- A hopper's clamping band is drawn shut by one M6 screw. This part is the pivot that takes the pull of the screw's head end.
- Datum: the crossing of the screw's axis and the pivot's axis, which are square to each other.
- Screw: M6, passing freely through the part. Its collar, 9 mm across, bears on the part.
- Lug: two steel cheeks, each 1.52 mm thick and 13 mm apart over their outsides. They are about 16 mm wide at the pivot, and their holes will be drilled to suit.
- Load: 1.3 kN along the screw.
- Motion: it turns a few degrees in the cheeks as the band closes.
- Surroundings: a warm workshop, no lubrication.
- Quantity: 800 a year.

A short round bar with a cross hole lets the screw line itself up while the band closes. I turn it from free-cutting brass, which runs dry against steel cheeks, and nickel-plate it.

The cross hole is 6.2 mm, so the M6 screw passes freely. It also sets the diameter, because it leaves only two slim segments to carry the bending. Each cheek takes 650 N about 1.94 mm outboard of the collar's bearing, which is 1.26 N m. In a 9.525 mm bar (3/8 inch) that gives about 100 MPa. In an 8 mm bar it would be nearly 400 MPa, more than this brass carries.

The length is 16 mm, so 1.5 mm stands out beyond each cheek. Both ends have 0.5 mm chamfers to enter the holes. The screw through the middle keeps the part from sliding out.

The part in FreeCAD (millimetres):

```python
"""Plain trunnion."""

import FreeCAD as App
import Part
from FreeCAD import Vector

TRUNNION_D = 9.525
TRUNNION_L = 16

hole = 6.2

part = Part.makeCylinder(TRUNNION_D / 2, TRUNNION_L, Vector(0, 0, -TRUNNION_L / 2))
part = part.makeChamfer(0.5, [e for e in part.Edges if isinstance(e.Curve, Part.Circle)])
part = part.cut(Part.makeCylinder(hole / 2, 2 * TRUNNION_D, Vector(0, -TRUNNION_D, 0), Vector(0, 1, 0)))

result = part
Part.show(result)
```
